- Job: leads 13 cables, the thickest 19 mm, up through the turning axis of a robot's base, and keeps the gear grease round it away from them.
- Datum: the base's machined floor, z = 0, upward. The part stands still.
- Base: bore 110 mm, 12 mm deep, with a step at its mouth of 114.7 mm by 4.1 mm deep for an O-ring. Four M6 threads, 14 mm deep, on a 128 mm circle.
- Round it: a fixed bore of 150 mm from z = 0; a turning sleeve of 118 mm bore from z = 98 to 188.
- A lip seal for a 110 mm shaft turns round it at z = 191 to 203, at up to 105°/s. The seal comes down over the top with the turret, out of sight.
- The turret's top surface lies at about z = 207 there; the cables leave above it.
- Free passage at least 90 mm.
- 3,000 a year.

The seal decides the material. Its lip needs a hard, smooth track, so the pipe is C45, turned from tube, with the top 36 mm hardened and ground to 110 mm.

Below z = 180 the outside is 112 mm, which leaves 3 mm free inside the turning sleeve. The turret is lowered blind, so the top tapers from 110 to 105 mm over 7 mm, and the lip climbs it without being cut.

The bore is 98 mm, which leaves a 6 mm wall at the track. The top stands at z = 216, 9 mm over the turret.

At the foot, a pilot of 109.84 mm reaches 10 mm into the base and carries the O-ring. A flange 146 mm across and 8 mm thick takes four M6 screws and clears the 150 mm bore by 2 mm all round.

The model, in build123d:

```python
"""Cable pipe."""

import math
from typing import NamedTuple
from build123d import *

LEAD_IN = 0.8
CLEAR = {4: 4.5, 5: 5.5, 6: 6.6, 8: 9, 10: 11, 12: 13.5, 16: 17.5, 20: 24}
X, Y, Z = (1, 0, 0), (0, 1, 0), (0, 0, 1)
NZ = (0, 0, -1)
ORIGIN = (0, 0, 0)


def polar(radius, angle, centre=(0, 0)):
    return centre[0] + radius * math.cos(math.radians(angle)), centre[1] + radius * math.sin(math.radians(angle))


def evenly(count, first=0):
    return [first + k * 360 / count for k in range(count)]


def around(radius, angles, centre=(0, 0)):
    return [polar(radius, angle, centre) for angle in angles]


def on_z(z, spots):
    return [(x, y, z) for x, y in spots]


def frame(at, axis):
    """The place at a point whose z runs along an axis."""
    return Location(Plane(at, x_dir=Z if axis[0] and axis[1] else Y if axis[0] else X, z_dir=axis))


def closed(arcs):
    """A face inside arcs (start, middle, end) that straight lines join; a sharp corner has all three alike."""
    edges = []
    for (start, middle, end), following in zip(arcs, arcs[1:] + arcs[:1]):
        if math.dist(start, end) > 1e-6:
            edges.append(Edge.make_three_point_arc(start, middle, end))
        if math.dist(end, following[0]) > 1e-6:
            edges.append(Edge.make_line(end, following[0]))
    face = Face(Wire(edges))
    return face if face.normal_at().Z > 0 else -face


def polygon(points):
    """A sketch through corners (u, v) or (u, v, radius)."""
    arcs = []
    for before, (u, v, *radius), after in zip(points[-1:] + points[:-1], points, points[1:] + points[:1]):
        here = Vector(u, v)
        a, b = ((Vector(*p[:2]) - here).normalized() for p in (before, after))
        half, r = math.radians(a.get_angle(b)) / 2, radius[0] if radius else 0
        arcs.append([tuple(here + way * far) for way, far in ((a, r / math.tan(half)), ((a + b).normalized() if r else a, r / math.sin(half) - r), (b, r / math.tan(half)))])
    return closed(arcs)


def oblong(u0, u1, v0, v1, radius=0):
    return polygon([(u0, v0, radius), (u1, v0, radius), (u1, v1, radius), (u0, v1, radius)])


def sheet_at(axis, level):
    """The plane across an axis: its u, v are y, z or x, z or x, y."""
    return Plane.YZ.offset(level) if axis[0] else Plane.XZ.offset(-level) if axis[1] else Plane.XY.offset(level)


def prism(sketch, axis, start, end, taper=0, edge=0):
    """A sketch drawn along X, Y or Z from start to end, narrowing by taper, its far edge rounded."""
    face, way = sketch.moved(Location(sheet_at(axis, start))), Vector(axis) * (end - start)
    if face.normal_at().dot(way) < 0:
        face = -face
    solid = Solid.extrude_taper(face, way, taper) if taper else Solid.extrude(face, way)
    if edge:
        solid = solid.fillet(edge, max(solid.faces(), key=lambda f: f.center().dot(way)).edges())
    return solid


def spun(section, at=ORIGIN, axis=Z):
    """A section of corners (radius, height) or (radius, height, rounding), turned about an axis."""
    return Solid.revolve(polygon(section).moved(Location(Plane.XZ)), 360, Axis.Z).moved(frame(at, axis))


def ring(d, bore, z0, z1, at=ORIGIN, axis=Z):
    return spun([(bore / 2, z0), (d / 2, z0), (d / 2, z1), (bore / 2, z1)], at, axis)


def remove(*solids):
    for solid in solids:
        add(solid, mode=Mode.SUBTRACT)


class Cut(NamedTuple):
    """One machined feature. It starts at a point and goes down against the axis; over is the metal that may lie above that point."""
    kind: str
    at: tuple
    axis: tuple
    d: float
    depth: float
    inner: float = 0
    over: float = 0
    pitch: float = 0
    length: float = 0


def drilled(spots, axis, d, depth, over=0):
    return [Cut("drill", at, axis, d, depth, over=over) for at in spots]


def drill_depth(cut):
    """How deep the drill's full diameter goes."""
    return cut.depth + {"tap": 2.5 * cut.pitch, "ream": 1.5}.get(cut.kind, 0)


def drill_size(cut):
    return {"tap": round(cut.d - cut.pitch + 0.001, 1), "ream": round(cut.d - 0.3, 1)}.get(cut.kind, cut.d)


def drill_point(d):
    return d / 2 / math.tan(math.radians(70))


def cutter(cut):
    """The room that a feature takes away."""
    r, top, floor = cut.d / 2, cut.over, -cut.depth
    if cut.kind in ("plane", "slot"):
        shape = oblong(-cut.length / 2, cut.length / 2, -r, r, r if cut.kind == "slot" else 10)
        return prism(shape, Z, 0, top).moved(frame(cut.at, cut.axis))
    if cut.kind == "groove":
        outer, inner = (oblong(-cut.length / 2 - grow, cut.length / 2 + grow, -r - grow, r + grow, r + grow) for grow in (cut.inner / 2, -cut.inner / 2))
        return prism(outer.cut(inner).face(), Z, floor, 0).moved(frame(cut.at, cut.axis))
    if cut.kind in ("drill", "tap", "ream"):
        core, end = drill_size(cut) / 2, -drill_depth(cut)
        wall = [(core, end), (core, floor), (r, floor)] if core < r else [(r, floor)]
        return spun([(0, end - drill_point(2 * core)), *wall, (r, top), (0, top)], cut.at, cut.axis)
    if cut.kind in ("seat", "bore"):
        return spun([(0, floor), (r, floor), (r, -LEAD_IN), (r + LEAD_IN, 0), (0, 0)], cut.at, cut.axis)
    return ring(cut.d, cut.inner * (cut.kind == "spigot"), 0, top, cut.at, cut.axis)


def machine(cuts):
    """Takes the features off the part that is being built: faces and seats one by one, holes in patterns."""
    holes = ("pocket", "drill", "tap", "ream")
    remove(*(cutter(cut) for cut in cuts if cut.kind not in holes))
    for kind in holes:
        if pattern := [cutter(cut) for cut in cuts if cut.kind == kind]:
            add(pattern, mode=Mode.SUBTRACT)


def stepped(start, *steps, bore=False, edge=0.5):
    """Corners (diameter, z) of a shaft or bore from its steps (diameter, end), with a chamfer on each standing edge."""
    points, sign = [], -1 if bore else 1
    for k, (d, end) in enumerate(steps):
        rises = [not 0 <= n < len(steps) or sign * (d - steps[n][0]) > 4 * edge for n in (k - 1, k + 1)]
        broken, drilled_only = d - 2 * sign * edge, bore and d <= 16
        points += [(broken, start), (d, start + edge)] if rises[0] and not drilled_only else [(d, start)]
        points += [(d, end - edge), (broken, end)] if rises[1] and not drilled_only else [(d, end)]
        start = end
    return points


class Turned(NamedTuple):
    """Outside and bore as corners (diameter, z) with z rising; grooves outside and recesses in the bore as (diameter, z0, z1)."""
    outside: list
    bore: list = []
    grooves: list = []
    recesses: list = []


def turn(shape):
    """Revolves a turned shape in the part that is being built."""
    inside = shape.bore or [(0, shape.outside[0][1]), (0, shape.outside[-1][1])]
    with BuildSketch(Plane.XZ) as section:
        add(polygon([(d / 2, z) for d, z in shape.outside + inside[::-1]]))
    revolve(section.sketch, Axis.Z)
    remove(*(ring(2 * d, d, z0, z1) for d, z0, z1 in shape.grooves), *(ring(d, 0, z0, z1) for d, z0, z1 in shape.recesses))


PIPE_D, PIPE_BORE = 110, 98
PIPE_BOLTS = around(64, evenly(4, 45))
PIPE_FLANGE, PIPE_LENGTH = 8, 216
PIPE_TRACK = 180  # from here up it is hardened and ground for the lip seal, which comes over the long chamfer
CABLE_PIPE = Turned(stepped(-10, (PIPE_D - 0.16, 0), (146, PIPE_FLANGE), (PIPE_D + 2, PIPE_TRACK), (PIPE_D, PIPE_LENGTH), edge=1)[:-2] + [(PIPE_D, PIPE_LENGTH - 7), (PIPE_D - 5, PIPE_LENGTH)],
                    stepped(-10, (PIPE_BORE, PIPE_LENGTH), bore=True, edge=1))
CABLE_PIPE_CUTS = drilled(on_z(0, PIPE_BOLTS), NZ, CLEAR[6], PIPE_FLANGE + 1)

with BuildPart() as pipe:
    turn(CABLE_PIPE)
    machine(CABLE_PIPE_CUTS)

result = pipe.part
```
